Under the moving platform of a picking robot, a hollow neck carries the suction head and leads its air to a hose. It joins a 76.2 mm cap above to a flange 146 mm below, which opens into the head through a 44 mm port. A branch tube, 50.8 mm outside with a 1.6 mm wall, leaves at 45° upward, its axis crossing the neck's 18 mm above the lower end. The load is 3 kg, 156 mm below the flange end, and a head of 1.6 kg about 60 mm below it, both at 5 g sideways, with 280 mbar of vacuum inside; the neck is wiped clean, must be light, and is needed 30 times a year.

Dairy tube in 304 comes in the cap's diameter, with a 1.6 mm wall and a smooth surface that wipes clean. It welds readily to cap, flange and branch, so the neck is simply sawn to 146 mm, with one port milled in its side.

The port is 44 mm across, the same as the head's, so the air meets no narrower place here. Its centre is 53 mm above the lower end. There it lies wholly inside the slanting branch's bore, and the branch is welded to sound tube all round it.

The port is also the weakest section. The payload's 147 N, about 209 mm below it, make 31 N m, and the head's 78 N add 9. With the opening taken out, the section modulus is about 3,750 mm³, so the stress is some 11 MPa. The vacuum adds less than 1 MPa. A thinner wall would carry that, but would be harder to weld without burning through.

The model, in CadQuery:

```python
"""Neck tube."""

import cadquery as cq

NECK_D, NECK_WALL, NECK_L = 76.2, 1.6, 146
BRANCH_Z = 18

NECK_PORT_D, NECK_PORT_Z = 44, BRANCH_Z + 35

neck = (
    cq.Workplane("XY")
    .circle(NECK_D / 2)
    .circle(NECK_D / 2 - NECK_WALL)
    .extrude(NECK_L)
)
port = (
    cq.Workplane("YZ", origin=(0, 0, NECK_PORT_Z))
    .circle(NECK_PORT_D / 2)
    .extrude(NECK_D)
)

result = neck.cut(port)
```
